Slurry leaves a dredger's pump upward through a square flange with a 100 mm opening, and this piece joins that flange to a 4 inch hose coupling. Four M8 cap screws hold the flange, with heads 13 mm across at 50 mm from the centre in both directions. The coupling has a G4 female thread (113.03 mm, 11 threads an inch), 25 mm deep, and its body is up to 150 mm across; its lower edge must stay well above the screw heads. Sandy sludge passes at 2.5 bar, and the outside stands in silty water. The joint to the flange need never come apart. Sixty are needed a year.

The passage stays at 100 mm, equal to the flange's opening, so that sand finds no step to wear. Outside, 114 mm is just enough to cut the full G4 thread. That is a thick tube, so I turn the piece from tube in S235, which welds readily to the flange.

It stands 59.8 mm high. The top 20 mm carries the thread, with a chamfer to start the coupling, and a 4 mm relief below lets the threading tool run out. The coupling's edge then lies about 36 mm above the flange, 28 mm above the screw heads.

The thinnest wall is at the relief, 4.8 mm. Pressure stresses it by only 0.25 x 100 / (2 x 4.8) = 2.6 MPa, so most of it is there for wear and rough handling. At the foot, 7 mm remains between tube and screw heads for the weld.

The part in OpenSCAD (millimetres):

```openscad
// Outlet nipple.

$fn = 180;

T10 = 9.53;
GASKET_SET = 1.7;
G4_D = 113.03;  // ISO 228: diameter
INLET_D = 100;
PAD_FACE = 366;
NIPPLE_FOOT = PAD_FACE + GASKET_SET + T10;
NIPPLE_D = 114;
NIPPLE_TOP = 437;
NIPPLE_THREAD_L = 24;

top = NIPPLE_TOP - NIPPLE_FOOT;
relief = top - NIPPLE_THREAD_L;
relief_d = G4_D - 3.5;
relief_l = 4;
foot_chamfer = 1;
thread_chamfer = 1.5;

// The half section of the turned piece: radius, z
module half_section() {
    polygon([
        [INLET_D / 2, 0],
        [NIPPLE_D / 2 - foot_chamfer, 0],
        [NIPPLE_D / 2, foot_chamfer],
        [NIPPLE_D / 2, relief],
        [relief_d / 2, relief],
        [relief_d / 2, relief + relief_l],
        [G4_D / 2, relief + relief_l],
        [G4_D / 2, top - thread_chamfer],
        [G4_D / 2 - thread_chamfer, top],
        [INLET_D / 2, top]
    ]);
}

rotate_extrude() half_section();
```
